A robot joint's wires pass through its spinning motor shaft and need a tube that turns only with the output. It also carries the output's encoder ring. 800 a year.

From the shoulder in the output hub, in mm:
- Hub: Ø21 bore from 0 to 18.5, holds the tube by a press fit. In front of the shoulder is a Ø25 recess.
- Steadying bearing 20 × 32 × 7: 39 to 46, slides over the tube from the rear.
- Motor shaft: Ø20.5 bore from 47 to 158, up to 2,400 rpm.
- Encoder ring: Ø19.5 clamp bore from 159.5. A lip in it stops on the tube's end at 167. Its key is 3 wide and reaches 1.5 past the lip into the tube's end.

Plugs 15 mm across corners must pass, inside a PTFE sleeve with a 0.4 mm wall. The wires twist one turn each way.

Plug and shaft leave little room between them. With a 17 mm bore the sleeve leaves 16.2 mm, enough for the plug. Outside, Ø19.475 keeps 0.5 mm from the spinning shaft. The wall is then 1.2 mm, which is ample, as the tube carries only a ring and some wires.

I turn it from 6061-T6 tube, with the tailstock's centre steadying its 169 mm length. The diameters fall from front to rear, so everything slides on from behind. A Ø24 collar rests on the hub's shoulder and sets the depth. Next come the press seat, Ø21.05, a short taper, and a sliding seat of Ø19.975 for the bearing.

A notch in the rear end takes the encoder ring's key, so the joint's zero survives a brake change. The front mouth has a wide bevel, into which the sleeve is flared so that no wire rubs on an edge.

CAD program (CadQuery, mm):

```python
"""Wire tube 32. z runs from front to rear; the hub's shoulder, where the brief's measures begin, lies at z = -4."""

import math
import cadquery as cq

BEARING_PLAY = 0.025
BEARINGS = {25: ("6805", 28.8, 37, 7), 20: ("6804", 23.8, 32, 7), 15: ("6802", 17.9, 24, 5)}  # bore: name, between the rings, outside, width

shaft = 25
tube = 20
tube_bore = 17

WINDING = 4
END_WALL = 11
FLOAT = 1
ENCODER_RING = 8
RING_GAP = 1
RING_LIP = 0.5
RING_KEY = 3
RING_KEY_DEPTH = 2
DECK_GAP = 0.5
TUBE_COLLAR = 2
TUBE_COLLAR_AT = -4
TUBE_PRESS = 0.05

teeth_width = 14
gear_end = 56
stack = 40
brake_length = 24
stack_at = 13.5  # from the cam to the stator's stack
pocket = 3.5  # depth of the room for the winding in the motor housing's end wall

casing_end = gear_end - teeth_width
stack_front = gear_end + stack_at
stack_back = stack_front + stack
pocket_floor = stack_back + WINDING + 1
rear_bearing = pocket_floor - pocket
motor_end = rear_bearing + END_WALL
brake_end = motor_end + brake_length
motor_ring = brake_end + DECK_GAP
joint_ring = motor_ring + ENCODER_RING + RING_GAP
tube_end = joint_ring + ENCODER_RING - RING_LIP


def chamfered(corners):
    """(diameter, z) points of a closed section; a third number chamfers that corner."""
    points = []
    for k, (d, z, *size) in enumerate(corners):
        for other in (corners[k - 1], corners[(k + 1) % len(corners)]) if size else ():
            share = size[0] / math.hypot((other[0] - d) / 2, other[1] - z)
            points.append((d + (other[0] - d) * share, z + (other[1] - z) * share))
        if not size:
            points.append((d, z))
    return points


front = TUBE_COLLAR_AT - TUBE_COLLAR
steady_bearing_at = casing_end - BEARINGS[tube][3]
step = steady_bearing_at - FLOAT
ring = tube - 0.5 - BEARING_PLAY

wire_tube_section = [
    (tube + 4, front),
    (tube + 4, TUBE_COLLAR_AT),
    (tube + 1 + TUBE_PRESS, TUBE_COLLAR_AT),
    (tube + 1 + TUBE_PRESS, step - 2),
    (tube - BEARING_PLAY, step),
    (tube - BEARING_PLAY, casing_end),
    (ring, casing_end + 1),
    (ring, tube_end, 0.3),
    (tube_bore, tube_end, 0.3),
    (tube_bore, front, 1),
]

# The notch in a shaft's end that takes the key of its encoder ring.
key_notch = (
    cq.Workplane("XY", origin=(0, 0, tube_end - RING_KEY_DEPTH))
    .box(shaft, RING_KEY, RING_KEY_DEPTH, centered=(False, True, False))
)

result = (
    cq.Workplane("XZ")
    .polyline([(d / 2, z) for d, z in chamfered(wire_tube_section)])
    .close()
    .revolve(360, (0, 0, 0), (0, 1, 0))
    .cut(key_notch)
)
```
